Four flat springs, each with seven print hammers, are clamped in a row by their common roots. In front of them goes a thin steel cover. We need the layer between roots and cover, one per printer, 1,500 a year.

The clamped roots are 12 mm high and together 350 mm long; the cover is 360 mm long. The hammers bend from the roots' upper edge and reach 19 mm above it. At 17 mm above that edge they swing 0.28 mm forward, and they must never touch the cover.

Along the roots' centreline, measured from mid-length, the springs are centred at ±43.75 and ±131.25 mm. Each has M3 screws at 0, ±15.6 and ±31.25 mm from its centre, and 3 mm locating pins at ±39 mm. All pass through this layer.

The clamping must stay even over millions of blows, in ink and paper dust.

The thickness follows from the swing. A hammer bends from its root, so at 17 mm it leans by about 1.5 × 0.28 / 17 = 0.025 mm per mm. At the hammers' upper ends, 2 mm further up, the swing grows to 0.28 + 2 × 0.025 = 0.33 mm. A 0.5 mm strip leaves about 0.17 mm to the cover.

The strip is 12 mm high, the same as the roots, and its upper edge lies exactly on the line where the hammers start to bend. If it stopped lower, the roots could lift and the springs would turn softer; if it stood higher, it would shorten them. It is 360 mm long, as long as the cover, so one piece presses all four springs alike.

I choose stainless steel 304. It does not creep under the screws as a plastic shim would, and it does not rust in ink. It is laser cut from strip, so its thickness comes from the rolling mill.

All 28 holes are 3.4 mm. They clear the screws and the pins, because the pins locate the springs and not this layer. On the 3 mm pins the strip can sit 0.2 mm high or low, which would change the springs' stiffness by about 3 × 0.2 / 17 = 3.5%. So its lower edge is set flush with the roots' lower edges before the screws are tightened.

CAD program (FreeCAD, mm):

```python
"""Spacer strip.

The origin is at mid-length, 17 mm above the strip's upper edge; the roots' centreline is at y = -23.
"""

import FreeCAD as App
import Part
from FreeCAD import Vector

HAMMERS = 28
PER_FRET = 7
PITCH = 12.5
HAMMER_L = 17
ROOT_H = 12
STRIP_T = 0.5
COMB_L = 360
SCREW_DROP = HAMMER_L + ROOT_H / 2
HAMMER_XS = [(k - (HAMMERS - 1) / 2) * PITCH for k in range(HAMMERS)]
FRET_XS = HAMMER_XS[PER_FRET // 2::PER_FRET]
FRET_HOLES, MASK_HOLES, DOWEL_HOLES = [[(u * PITCH, -SCREW_DROP) for u in row] for row in ((-2.5, 0, 2.5), (-1.25, 1.25), (-3.12, 3.12))]
FRET_SCREWS, MASK_SCREWS, FRET_PINS = [[(x + u, v) for x in FRET_XS for u, v in row] for row in (FRET_HOLES, MASK_HOLES, DOWEL_HOLES)]

strip = Part.makeBox(COMB_L, ROOT_H, STRIP_T, Vector(-COMB_L / 2, -SCREW_DROP - ROOT_H / 2, 0))
holes = [
    Part.makeCylinder(3.4 / 2, STRIP_T + 2, Vector(x, y, -1))
    for x, y in FRET_SCREWS + MASK_SCREWS + FRET_PINS
]
strip = strip.cut(Part.makeCompound(holes))

result = strip
Part.show(result)
```
